Transfers are pressed by this plate's underside, which must cover a 498 x 378 mm pad, heat evenly to 210 °C (235 °C at most) and release ink and adhesive. Datum: the centre of its upper seat, where a 140 x 110 mm adapter, on four M6 screws at (±57, ±40), takes the 14.1 kN pressing force. Heat comes from an 8 mm sheathed element of 2.5 kW with terminals rising at (±30, 90). A cover stands on six 16 mm pillars at (±180, ±130) and (0, ±37), the last two on M6 studs; its insulation begins 26.5 mm above the seat. Also mounted on top are a guide block (M4 at (±19, 135)), a cut-out (M3 at (60, 86) and (60, 110)), a probe (M4 at (-60, 98)) and an earth lug (M4 at (-60, 132)). Production is 300 a year.

Even heat needs close contact between element and plate, so I cast A356 aluminium round the element. It winds through the plate with runs 60 mm apart, and its sheath lies 4 mm above the pressing face.

The pad pushes over the whole area but the adapter holds only the middle, so the plate bends like a tray held at its centre. A 16 mm web, 20 to 22 mm thick round the seats, carries ribs 12 and 16 mm wide that rise to 26 mm above the seat, just under the insulation, and slope down to the rim. That makes it 46 mm deep where bending is greatest, with little metal at the edges to heat.

The face is milled flat to 500 x 380 mm and the upper seats are milled in their pockets. Pillar sockets 3 mm deep locate the cover. A 25 µm PTFE coat gives the release. The casting stays untempered, because baking the coat would undo a heat treatment.

CAD program (FreeCAD, mm):

```python
"""Heat plate."""

import math
import FreeCAD as App
import Part
from FreeCAD import Vector

PITCH = {3: 0.5, 4: 0.7, 5: 0.8, 6: 1, 8: 1.25, 10: 1.5, 12: 1.75}
STOCK = 3  # machining stock on the castings
PLATE_W, PLATE_D = 500, 380
PLATE_T = 20
PLATE_WEB, PLATE_RIM_H, PLATE_RIB_H, PLATE_CROWN, SEAT_H = 16, 3, 26, (260, 180), 2  # cast round the element, and ribbed on top
PLATE_CELLS = (76, 88, 244), (58, 74, 184)
ELEMENT_D, ELEMENT_PITCH, ELEMENT_FRONT, ELEMENT_TURN, ELEMENT_REAR, ELEMENT_END = 8, 60, -160, 125, 165, 90
ELEMENT_Z, ELEMENT_BEND, ELEMENT_RISE, TAB_L = -12, 12, 20, 8
ADAPTER_W = 140
ADAPTER_D = 110
ADAPTER_SCREWS = [(x, y) for y in (-40, 40) for x in (-57, 57)]
PILLAR_D, PILLAR_SOCKET_D, PILLAR_SOCKET_H = 16, 16.5, 3
STUDS = [(0, -37), (0, 37)]
PILLARS = [(x, y) for y in (-130, 130) for x in (-180, 180)]
POST_Y = 135
INSULATOR_HOLES = (-19, 19)
CUTOUT = (60, 98)
PROBE = (-60, 98)
PLATE_EARTH = (-60, 132)
CUTOUT_SCREWS = [(CUTOUT[0], CUTOUT[1] + y) for y in (-12, 12)]
PLATE_SEATS, SEAT_R = [((0, 0), (ADAPTER_W + 2, ADAPTER_D + 2)), ((0, POST_Y), (58, 38)), (CUTOUT, (20, 38)), ((PROBE[0], 121), (14, 60))], 6

Z_AXIS = Vector(0, 0, 1)


def tan(degrees):
    return math.tan(math.radians(degrees))


def tap_drill(d):
    return round(d - PITCH[d], 1)


def tapped(d, depth):
    """A blind thread, drilled three pitches deeper."""
    drill = tap_drill(d)
    end = depth + 3 * PITCH[d]
    outline = [(0, 0), (d / 2, 0), (d / 2, -depth), (drill / 2, -depth), (drill / 2, -end), (0, -end - 0.3 * drill), (0, 0)]
    profile = Part.Face(Part.makePolygon([Vector(x, 0, z) for x, z in outline]))
    return profile.revolve(Vector(0, 0, 0), Z_AXIS, 360)


def boss(d, height, draft=2):
    """A round cast boss, d across at its top, that stands below its place."""
    return Part.makeCone(d / 2 + height * tan(draft), d / 2, height, Vector(0, 0, -height))


def corners(width, depth, r):
    """The middles of a rectangle's round corners, counterclockwise from +x +y."""
    x, y = width / 2 - r, depth / 2 - r
    return [(x, y), (-x, y), (-x, -y), (x, -y)]


def rectangle(width, depth, r, z=0):
    arcs = [
        Part.makeCircle(r, Vector(x, y, z), Z_AXIS, 90 * i, 90 * (i + 1))
        for i, (x, y) in enumerate(corners(width, depth, r))
    ]
    edges = []
    for i, arc in enumerate(arcs):
        last = arcs[i - 1]
        edges += [Part.makeLine(last.valueAt(last.LastParameter), arc.valueAt(arc.FirstParameter)), arc]
    return Part.Wire(edges)


def pocket(outline, depth, draft, radius):
    """The sand that stands in a cast pocket, from z = 0 down."""
    width, length, r = outline
    flat = r - depth * tan(draft) - radius * tan(45 - draft / 2)  # corner radius of the flat floor

    # the wall and the round at its foot, outward from a corner's middle
    foot = []
    for angle in (draft, 45 + draft / 2, 90):
        a = math.radians(angle)
        foot.append(Vector(flat + radius * math.cos(a), 0, radius - depth - radius * math.sin(a)))
    profile = [Part.makeLine(Vector(r, 0, 0), foot[0]), Part.Arc(*foot).toShape()]

    faces = [
        Part.Face(rectangle(width, length, r)),
        Part.Face(rectangle(width - 2 * (r - flat), length - 2 * (r - flat), flat, -depth)),
    ]
    middles = [Vector(x, y, 0) for x, y in corners(width, length, r)]
    for i, middle in enumerate(middles):
        for edge in profile:
            side = edge.rotated(Vector(0, 0, 0), Z_AXIS, 90 * i).translated(middle)
            faces += [side.revolve(middle, Z_AXIS, 90), side.extrude(middles[i - 1] - middle)]
    shell = Part.Shell(faces)
    shell.sewShape()
    return Part.Solid(shell)


def cells(*walls):
    """The pockets between ribs, by the place of their middles, from their walls along x and along y."""
    xs, ys = ([-v for v in reversed(side)] + list(side) for side in walls)
    return {((x0 + x1) / 2, (y0 + y1) / 2): (x1 - x0, y1 - y0, 8) for x0, x1 in zip(xs[::2], xs[1::2]) for y0, y1 in zip(ys[::2], ys[1::2])}


def element_path():
    """The element's middle line: it winds outward from each terminal and joins along the rear."""
    xs = [(i + 0.5) * ELEMENT_PITCH for i in range(4)]
    r = ELEMENT_PITCH / 2
    z, top = ELEMENT_Z, ELEMENT_RISE - TAB_L
    k = math.sqrt(0.5)

    # each bend by its start, middle and end
    y = ELEMENT_END - ELEMENT_BEND
    bends = [[
        (xs[0], ELEMENT_END, z + ELEMENT_BEND),
        (xs[0], y + k * ELEMENT_BEND, z + (1 - k) * ELEMENT_BEND),
        (xs[0], y, z),
    ]]
    for x, turn in zip(xs, (ELEMENT_FRONT, ELEMENT_TURN, ELEMENT_FRONT)):
        straight_to = turn - math.copysign(r, turn)
        bends.append([(x, straight_to, z), (x + r, turn, z), (x + 2 * r, straight_to, z)])
    bends.append([
        (xs[-1], ELEMENT_REAR - r, z),
        (xs[-1] - (1 - k) * r, ELEMENT_REAR - (1 - k) * r, z),
        (xs[-1] - r, ELEMENT_REAR, z),
    ])
    bends += [[(-px, py, pz) for px, py, pz in reversed(bend)] for bend in reversed(bends)]

    edges = []
    last = Vector(xs[0], ELEMENT_END, top)
    for bend in bends:
        start, middle, end = (Vector(*p) for p in bend)
        edges += [Part.makeLine(last, start), Part.Arc(start, middle, end).toShape()]
        last = end
    edges.append(Part.makeLine(last, Vector(-xs[0], ELEMENT_END, top)))
    return Part.Wire(edges)


def element_sheath():
    start = Vector(ELEMENT_PITCH / 2, ELEMENT_END, ELEMENT_RISE - TAB_L)
    section = Part.Wire([Part.makeCircle(ELEMENT_D / 2, start, Z_AXIS)])
    return element_path().makePipeShell([section], True, False)


def plate_casting():
    height = STOCK + PLATE_T + PLATE_RIM_H
    inset = height * tan(1)
    bottom = rectangle(PLATE_W + 2 * STOCK, PLATE_D + 2 * STOCK, STOCK, -PLATE_T - STOCK)
    edge = rectangle(PLATE_W + 2 * (STOCK - inset), PLATE_D + 2 * (STOCK - inset), STOCK - inset, PLATE_RIM_H)
    crown = rectangle(*PLATE_CROWN, STOCK, PLATE_RIB_H)
    plate = Part.makeLoft([bottom, edge, crown], True, True)
    for (x, y), cell in cells(*PLATE_CELLS).items():
        floor = SEAT_H if x == 0 and y >= 0 else PLATE_WEB - PLATE_T  # the two cells with seats have stock for them
        sand = pocket(cell, PLATE_RIB_H - floor, 2, 3)
        plate = plate.cut(sand.translated(Vector(x, y, PLATE_RIB_H)))
    pillar_boss = boss(PILLAR_D + 6, PLATE_T - PLATE_WEB, 50)
    return plate.multiFuse([pillar_boss.translated(Vector(x, y, 0)) for x, y in PILLARS])


PLATE_THREADS = {6: ADAPTER_SCREWS + STUDS, 4: [(x, POST_Y) for x in INSULATOR_HOLES] + [PROBE, PLATE_EARTH], 3: CUTOUT_SCREWS}
PLATE_TAP_DEPTH = {6: 13, 4: 11, 3: 8}

# pressing face and edges are milled
plate = plate_casting().common(
    Part.makeBox(PLATE_W, PLATE_D, PLATE_T + PLATE_RIB_H, Vector(-PLATE_W / 2, -PLATE_D / 2, -PLATE_T))
)
for (x, y), size in PLATE_SEATS:
    seat = Part.Face(rectangle(*size, SEAT_R)).extrude(Vector(0, 0, PLATE_RIB_H))
    plate = plate.cut(seat.translated(Vector(x, y, 0)))
for x, y in PILLARS + STUDS:
    plate = plate.cut(Part.makeCylinder(PILLAR_SOCKET_D / 2, PILLAR_SOCKET_H, Vector(x, y, -PILLAR_SOCKET_H)))
for d, points in PLATE_THREADS.items():
    thread = tapped(d, PLATE_TAP_DEPTH[d])
    for x, y in points:
        plate = plate.cut(thread.translated(Vector(x, y, 0)))
plate = plate.cut(element_sheath())

result = plate.removeSplitter()
Part.show(result)
```
